Seen from the ground, a small racing quadcopter looks much the same from either end. A fin along each side of the roof gives it a profile that shows which way it is heading. This is the right-hand one.

Positions are from the midpoint between its two fixing threads:
- M2 threads 18 mm ahead and 18 mm behind, in a flat upright metal face. The screw heads are 4 mm across.
- The roof's upper face is 4.4 mm higher. From 35 mm ahead and 35 mm behind, the roof widens outward under the fin's line.
- A screw head, 4.5 mm across and 2.5 mm high, stands on that wider part 46.7 mm ahead. Its near side is 1.6 mm out from the mounting face.
- It should bear 4 N sideways at its top edge if the aircraft tips over.
- It must be light and survive knocks. 3,000 a year.

The fin is a thin shaped panel that gets knocked, so I mould it in ABS, 1.7 mm thick, in a plain two-plate mould. It is 122 mm long and climbs from a low point in front to its crest near the rear, which shows the heading.

Only the middle reaches down to the screws. Ahead of it the lower edge runs about 0.3 mm above the widened roof, and the heel sweeps up where the roof widens behind. A notch of 2.9 mm radius clears the screw head in front. The curve of the front tip joins this lower edge 67 mm ahead. If it joined at 64 mm, it would sag on the way to about 0.2 mm below the roof's upper face, and catch the roof's edge.

If 4 N acts 32 mm above the screws, and only the 36 mm between them resists, the stress is 6 x 128 / (36 x 1.7²) = 7 MPa, low for ABS. A long wedge stands up to 1.2 mm proud outside and is hollow behind, which stiffens the panel without a thick spot. The outer edge is rounded to 0.8 mm. Each screw head sits in a recess 0.7 mm deep, with 1 mm of plastic under it.

The model, in build123d:

```python
"""Right fin. x = 0 is the mounting face and the outside faces -x; ahead is -y.
The midpoint between the fixing threads is at y = 0, z = 36.7. Outlines are (y, z).
The left fin is drawn first, then mirrored."""

from build123d import *

CLEAR_M2 = 2.2
FIN_T, FIN_EDGE_R = 1.7, 0.8
FIN_CREST = [(48.5, 68.5), (30, 68), (10, 65.8), (-10, 62.6), (-30, 58.8), (-50, 54), (-62, 49.8), (-68, 46.6), (-70, 44), (-68.5, 42), (-67, 41.4)]  # ends close behind the tip, so that it doesn't sag onto the roof
FIN_HEEL = [(31, 31.2), (34, 33), (35.1, 38), (36.1, 44), (39, 50.5), (44, 56), (49.8, 62), (52, 66), (51, 68), (48.5, 68.5)]
FIN_CHIN = [(-38.5, 41.4), (-34.6, 40.4), (-32.8, 36.5), (-31, 32.6), (-28, 31.2)]
FIN_BLISTER = [(34, 42.4, 61.5, 0.2), (22, 42.2, 59.3, 1.1), (-29, 42.3, 49.6, 1.2), (-43, 43.2, 44.8, 0.3)]  # y, z from, z to, height
FIN_SCREW_Y, FIN_SCREW_Z, FIN_RECESS = 18, 36.7, (7.4, 0.7)
FIN_NOTCH = (-46.7, 41, 2.9)  # clears the screw head on the roof in front: y, z, radius
DOWN = (Align.CENTER, Align.CENTER, Align.MAX)
SIDES = (1, -1)


def fin_blister(x):
    """The wedge that is pressed out of a fin, standing on the face at x."""
    rims = []
    for y, z0, z1, height in FIN_BLISTER:
        bevel = min(1.6, (z1 - z0) / 3)
        rims.append(Wire.make_polygon([(x - 0.05, y, z0), (x + height, y, z0 + bevel), (x + height, y, z1 - bevel), (x - 0.05, y, z1)]))
    return Solid.make_loft(rims, ruled=True)


def make_left_fin():
    with BuildPart() as fin:
        with BuildSketch(Plane.YZ):
            with BuildLine():
                Spline(*FIN_CREST)
                Line(FIN_CREST[-1], FIN_CHIN[0])
                Spline(*FIN_CHIN)
                Line(FIN_CHIN[-1], FIN_HEEL[0])
                Spline(*FIN_HEEL)
            make_face()
        extrude(amount=FIN_T, dir=(1, 0, 0))
        fillet(fin.faces().sort_by(Axis.X)[-1].edges(), FIN_EDGE_R)
        with Locations(Plane.YZ), Locations(FIN_NOTCH[:2]):
            Hole(FIN_NOTCH[2])
        add(fin_blister(FIN_T))
        add(fin_blister(0), mode=Mode.SUBTRACT)
        with Locations(Plane.YZ.offset(FIN_T)), Locations(*[(s * FIN_SCREW_Y, FIN_SCREW_Z) for s in SIDES]):
            Cone(FIN_RECESS[0] / 2 - FIN_RECESS[1], FIN_RECESS[0] / 2, FIN_RECESS[1], align=DOWN, mode=Mode.SUBTRACT)
            Hole(CLEAR_M2 / 2)
    return fin.part


left = make_left_fin()
with BuildPart() as fin:
    add(left)
    mirror(about=Plane.YZ, mode=Mode.REPLACE)

result = fin.part
```
